Halfway up a drone's hollow fin, the two skins need a rib to hold them apart. It lies level, its underside 240 mm above the boom's axis, between the spar's rear face at y = 2,082 and the hinge post's front face at y = 2,168, measured aft from the boom's nose.

The fin narrows upward by about 0.035 mm per mm of height. At the rib it is 27.6 mm thick at the spar, 29.5 at y = 2,110 and 24.6 at the post, outside. Skin and glue take 1.2 mm a side.

A conduit, 15.8 mm across, passes upright through the rib at y = 2,146, on the fin's middle plane, and must be held there. The air at 35 m/s presses on the skins with up to 750 Pa. Weight this far aft counts. Damp air, −20 to 65 °C; 120 a year.

750 Pa is only 7.5 N on a piece of skin 100 mm square, so stiffness at the glued edge matters more than strength. Birch plywood of 3 mm gives an edge wide enough to glue, and the laser cuts outline and holes in one go. I varnish it except on the glued edges.

The fin tapers but a laser cuts square. I take the outline at the rib's upper face, where the fin is narrowest, so no edge pushes the skin out. The difference over 3 mm is only about 0.1 mm, which the glue fills.

The conduit's hole is 16.1 mm, 0.15 mm of glue all round, and leaves about 4.4 mm of wood on either side.

Ahead of it I add two holes of 12 mm, at y = 2,100 and 2,122, to save weight. They leave 10 mm of wood between neighbouring holes and 7 mm or so toward the skins.

The part in FreeCAD (millimetres):

```python
"""Lower fin rib. y is measured aft from the boom's nose; z = 0 is the rib's underside, 240 mm above the boom's axis."""

import math
import FreeCAD as App
import Part
from FreeCAD import Vector

LENGTH = 2300
HALF_WIDTH = 63
SKIN = 1.0
BOND = 0.2  # the glue line round a rigid piece, which takes up the scatter of forming and sintering
FRAMING = SKIN + BOND
BED = 0.15  # a side: the glue line in a printed or laser-cut hole
FIN_KNEE = 10
FIN_TOP = 377
SKID_DEPTH = 85
FIN_ROOT = (1992, LENGTH, 37)
FIN_HEAD = (2065, 2252, 24)
SKID_RAKE, SKID_HEEL, TRAILING_EDGE = 190, 30, 2.4
POST_Y = 2168
LEAD_Y = 2146
THIN_PLY = 3
SPAR = 4
SPAR_Y = 2078
RIBS = (240, 325)
RIB_HOLES = (2100, 2122)
CONDUIT_D = 15.8


def fin_size(z):
    """Leading edge, trailing edge and thickness of the fin at height z; below the knee it closes into the skid."""
    if z >= FIN_KNEE:
        share = (z - FIN_KNEE) / (FIN_TOP - FIN_KNEE)
        return tuple(a + (b - a) * share for a, b in zip(FIN_ROOT, FIN_HEAD))
    full = math.sqrt(1 - ((FIN_KNEE - z) / (FIN_KNEE + SKID_DEPTH)) ** 2)
    return FIN_ROOT[0] + SKID_RAKE * (1 - full), FIN_ROOT[1] - SKID_HEEL * (1 - full), FIN_ROOT[2] * full


def foil_x(y, lead, trail, thick, inset=0.0):
    def half(at):
        u = (at - lead) / (trail - lead)
        return 5 * thick * (0.2969 * math.sqrt(u) - 0.126 * u - 0.3516 * u ** 2 + 0.2843 * u ** 3 - 0.1036 * u ** 4) + u * TRAILING_EDGE / 2
    return half(y) - inset * math.hypot(1, (half(y + 0.01) - half(y - 0.01)) / 0.02)


def foil(lead, trail, thick, inset=0.0, count=12):
    radius = 1.1 * thick ** 2 / (trail - lead)
    nose, tail = lead + inset * max(1, inset / radius), trail - 12 * inset
    ys = [nose + (tail - nose) * (1 - math.cos(math.pi / 2 * k / count)) for k in range(1, count + 1)]
    side = [(foil_x(y, lead, trail, thick, inset), y) for y in ys]
    points = [Vector(x, y, 0) for x, y in [*side[::-1], (0, nose), *((-x, y) for x, y in side)]]
    curve = Part.BSplineCurve()
    curve.interpolate(Points=points, Parameters=[float(k) for k in range(len(points))])
    return Part.Face(Part.Wire([curve.toShape(), Part.makeLine(points[-1], points[0])]))


z = RIBS[0]

part = foil(*fin_size(z + THIN_PLY), FRAMING).extrude(Vector(0, 0, THIN_PLY))
part = part.common(Part.makeBox(2 * HALF_WIDTH, POST_Y - SPAR_Y - SPAR, THIN_PLY, Vector(-HALF_WIDTH, SPAR_Y + SPAR, 0)))
holes = [Part.makeCylinder(6, THIN_PLY, Vector(0, y, 0)) for y in RIB_HOLES]
holes.append(Part.makeCylinder(CONDUIT_D / 2 + BED, THIN_PLY, Vector(0, LEAD_Y, 0)))

result = part.cut(holes)
Part.show(result)
```
